On a robot's camera mast, a hand-set friction hinge gets its force from two disc springs, 28 x 10.2 x 1.5 mm, and this part presses on them. They lie with their outer edges outward in an open cup with a 28.6 mm bore, 7 mm deep from rim to floor, and should stand 3.4 mm high together, where they push with 2.6 kN; an M6 thread lies on the axis below the floor. The workshop builds 40 a year, has no gauge for the force, and wants to see at a glance that the setting is right, on a hinge that stands in the rain.

The fitter needs a mark, and the cup's rim can be it. With the springs at 3.4 mm, a plate 3.6 mm thick lies exactly flush in the 7 mm cup, so he tightens the screw until the two faces are level.

The upper spring bears on its outer edge, so the plate has to cover the full 28 mm; 28.2 mm leaves 0.2 mm all round in the bore. A 10 mm spigot reaches 2.4 mm down through the springs and centres them, and it stops 1 mm above the floor so that it can't take their load.

The M6 screw is countersunk. Its head needs 3.4 mm and so disappears within the plate. The plate gets wet, so I turn it from 303 stainless bar.

The part in CadQuery (millimetres):

```python
"""Spring plate."""

import cadquery as cq

DISC_SPRING = (28, 10.2, 1.5)
DISC_SPRING_H = 1.7
SPRING_PLATE_T = 3.6
HEADS = {"Flat": {6: (13.44, 0, 4)}}  # head's diameter, height, key

d, bore, _ = DISC_SPRING
end = 1 - 2 * DISC_SPRING_H
edge = 0.2

plate = (
    cq.Workplane("XY")
    .circle((d + 0.2) / 2)
    .extrude(SPRING_PLATE_T)
    .edges("%CIRCLE")
    .chamfer(edge)
    # Spigot that centres the disc springs
    .faces("<Z")
    .workplane()
    .circle((bore - 0.2) / 2)
    .extrude(-end)
    .faces("<Z")
    .edges()
    .chamfer(edge)
    # Clearance hole for an ISO 10642 screw
    .faces(">Z")
    .workplane()
    .cskHole(6.6, HEADS["Flat"][6][0], 90)
)

result = plate
```
